- Leads about 0.5 m3/min of warm, dry air from the magnetron forward over a microwave oven's cavity.
- Datum: middle of the oven's front plate; x right, y back, z up from the shelf.
- It lies on the cavity's flat roof, z = 286, which ends at y = 536 here.
- Air comes up through a 72 x 72 mm opening in the roof, centred at x 136, y 481.
- It leaves into a front duct. That duct's rear wall, y 48 to 50, has an opening from x 95.7 to 176.3 at the roof, 42.3 mm high, with sides leaning in by 1 degree.
- The roof has 4 mm holes at x 111 and 161, y 528.5, with screw bosses beneath.
- Free room: x 89 to 178, up to z 373.
- It must be free to lengthen when warm, and must not feed a fire.
- Yearly need: 20,000.

The roof is already flat and airtight, so it can be the duct's floor. That leaves a channel open below, which a simple two-part mould can make in flame-retardant polypropylene with 2 mm walls and 1 degree of draft.

It is 80 mm wide and 42 high outside, which fits the front duct's opening with 0.3 mm to spare at each side. Inside, about 76 x 40 mm remain: 0.0083 m3/s / 0.003 m2 = 2.8 m/s.

The nose ends at y = 45, 3 mm inside the front duct's wall. The duct is held only at its rear, by a 2 mm foot with two screw holes, so it lengthens forward into that opening instead of bowing.

The rear wall stands at y = 520 to 522, just behind the air opening, which ends at 517.

CAD program (CadQuery, mm):

```python
"""Roof duct. A channel, open below, from the air opening in the roof to the front duct."""

import cadquery as cq

PLASTIC = 2.5
VENT_Z = (319, 329.5)
THIN = 0.8
SHEET = 1
CAVITY_Y = 421
CEILING = 285
ROOF_Z = CEILING + SHEET
REAR_Y = CAVITY_Y + THIN
MAGNETRON_Y = 485
DUCT_Y = 50
DUCT_Z = VENT_Z[1] + PLASTIC
DUCT_T = 2
FLUE_X, FLUE_Y, FLUE_Z = (96, 176), (DUCT_Y - 5, 522), DUCT_Z - 4  # the roof duct
TUBE_Y = 40
CATCH_Y = (REAR_Y, MAGNETRON_Y + TUBE_Y + 1)
CLEAR = 4
SIDES = (-1, 1)

FLUE_SCREWS = [(sum(FLUE_X) / 2 + s * 25, CATCH_Y[1] + 2.5) for s in SIDES]


def block(x, y, z):
    """A box between three pairs of coordinates."""
    return cq.Workplane("XY", origin=(x[0], y[0], z[0])).box(
        x[1] - x[0], y[1] - y[0], z[1] - z[0], centered=False
    )


def drafted(x, y, root, tip, draft=1):
    """A box of a moulding, which narrows upward from its root to its tip."""
    return (
        cq.Workplane("XY", origin=(sum(x) / 2, sum(y) / 2, root))
        .rect(x[1] - x[0], y[1] - y[0])
        .extrude(tip - root, taper=draft)
    )


(left, right), (front, rear) = FLUE_X, FLUE_Y
duct = (
    drafted(FLUE_X, FLUE_Y, ROOF_Z, FLUE_Z)
    .union(block((left + 4, right - 4), (rear - 1, rear + 13), (ROOF_Z, ROOF_Z + DUCT_T)))
    .cut(drafted((left + DUCT_T, right - DUCT_T), (front - 5, rear - DUCT_T), ROOF_Z, FLUE_Z - DUCT_T))
)
screw_holes = (
    cq.Workplane("XY", origin=(0, 0, ROOF_Z - 1))
    .pushPoints(FLUE_SCREWS)
    .circle(CLEAR / 2)
    .extrude(DUCT_T + 2)
)

result = duct.cut(screw_holes)
```
